Last-resort stop for the elbow of a robot arm. If the drive runs away, this part has to absorb 88 J in one blow from either side. It may be spent in doing so and is then replaced.

- It lies in a groove 8.2 mm wide and 6 deep under a cast aluminium rib. A 34 mm gap interrupts the rib. The groove runs on for 21 mm on one side of the gap and 27 on the other.
- The striker is the 13 mm head of an M8 screw, which passes through the gap. It hits the middle, across the groove, from 1 to 9 mm below the groove's floor. The screw shears at 27 kN.
- The arm below passes 9 mm under the groove's floor.
- An M3 thread in the floor, 32 mm from the gap's middle on the longer side, is free for use.
- Soft pads, 20 x 7 mm, are glued to both flanks for light touches.
- Dry air; 800 a year.

88 J cannot be stored elastically in so small a space, so the bar has to bend for good. Soft 304 stainless suits this: it stretches far before it breaks, and needs no coating.

The section is 8 mm in the direction of the blow and 7 high. Its plastic modulus is 7 x 8² / 4 = 112 mm³. Held at both ends over 34 mm, and with 450 MPa as the mean stress while it bends, it gives way at 8 x 112 x 450 / 34 = 12 kN, and 88 J take about 7.4 mm of travel. The force may rise to some 16 kN as the steel hardens, still well below the screw's 27.

At 74 mm long, the bar has 20 mm in the groove on each side. Its 7 mm height leaves 2 mm above the passing arm.

The ends carry the blow in the groove, so one M3 screw, sunk in a 6 mm counterbore, only keeps the bar from falling out. Sawing and drilling are all it needs.

The part in FreeCAD (millimetres):

```python
"""J2 (elbow) stop bar. The origin is the bar's centre: at the gap's middle, 3.5 below the groove's floor. +x points to the groove's longer side."""

import FreeCAD as App
import Part
from FreeCAD import Vector

CLEAR = {2.5: 2.7, 3: 3.4, 4: 4.5, 5: 5.5, 6: 6.6}  # ISO 273

STOP_BAR = (74, 8, 7)
BAR_HOLE = Vector(STOP_BAR[0] / 2 - 5, 0, -STOP_BAR[2] / 2)

bar = Part.makeBox(*STOP_BAR, Vector(*STOP_BAR) * -0.5)
hole = Part.makeCylinder(CLEAR[3] / 2, STOP_BAR[2], BAR_HOLE)
sink = Part.makeCylinder(6 / 2, 3.2, BAR_HOLE)
bar = bar.cut(hole).cut(sink).removeSplitter()

result = bar
Part.show(result)
```
